The cast turret of a welding robot has a core opening in the flat face of its shoulder drum. This part closes it; 1,000 are needed a year.

Datum: the shoulder axis, x forward, z up, in mm.
- The opening is a crescent. Inside it ends at a ring of 98 radius about the axis, outside at a rim of 120 inner and 125.5 outer radius about (30, -46). It runs from x = -5 round to z = 24.
- The machined face goes on past both ends, to x = -25 and, narrowing to a point, to z = 75.
- The ring surrounds a reducer and must stay uncovered.
- Six M5 holes, 10 deep, are tapped in bosses level with the face, at 115 radius about (30, -46), at 42, 10, -12, -38, -76 and -106° from x towards z.
- The arm swings past 22 in front of the face.
- Spatter and dust fall on it, and a fitter may lean on it with 100 N.

The opening is flat, so a flat laser-cut plate closes it without tooling. I take S235, painted.

The outer edge has 125 radius about the rim's centre, so it covers the rim and stays 0.5 inside its edge. The inner edge has 98 radius about the shoulder axis and stops where the ring begins. The ends lie at x = -24 and z = 55. They lap the solid face by 19 and 31, and the upper one reaches past the last screw. The four corners are rounded 2.

All six screws sit along the outer edge, so the inner edge hangs free, up to 72 from the screw circle. That sets the thickness. With 3 mm, 100 N on an 80 wide strip bends it by 100×72³/(3×210,000×180) = 0.3 mm.

The holes are 5.5. Plate and cap heads stand 3 + 5 = 8 out, well short of the arm at 22.

The part in OpenSCAD (millimetres):

```openscad
// Drum plate. The shoulder axis runs along Y at x = 150, z = 450; the drum's face lies at y = 70, and the plate stands on it toward +Y.

$fn = 96;
FINE = 360; // facets of the large arcs

J2_OUT = 150;
J2_UP = 450;
SHEET = 3;
M5_CLEAR = 5.5;

DRUM_AT = [180, 404];
DRUM_D = 252;
DRUM_FACE = 70;
DRUM_PLATE_FROM = 126;
DRUM_SCREWS = [42, 10, -12, -38, -76, -106]; // angles on the screw circle
DRUM_SCREW_CIRCLE = 230;
J2_BOSS_D = 198;
CORNER_R = 2;

// Drawn in x and z
module crescent() {
    offset(r = CORNER_R) offset(delta = -CORNER_R)
        intersection() {
            difference() {
                translate(DRUM_AT) circle(d = DRUM_D - 2, $fn = FINE);
                translate([J2_OUT, J2_UP]) circle(d = J2_BOSS_D - 2, $fn = FINE);
            }
            translate([DRUM_PLATE_FROM, 0]) square([DRUM_D, 505]);
        }
}

module drum_screws(d) {
    translate(DRUM_AT)
        for (angle = DRUM_SCREWS)
            rotate(angle) translate([DRUM_SCREW_CIRCLE / 2, 0]) circle(d = d);
}

module plate() {
    translate([0, DRUM_FACE + SHEET, 0])
        rotate([90, 0, 0])
            linear_extrude(height = SHEET)
                difference() {
                    crescent();
                    drum_screws(M5_CLEAR);
                }
}

plate();
```
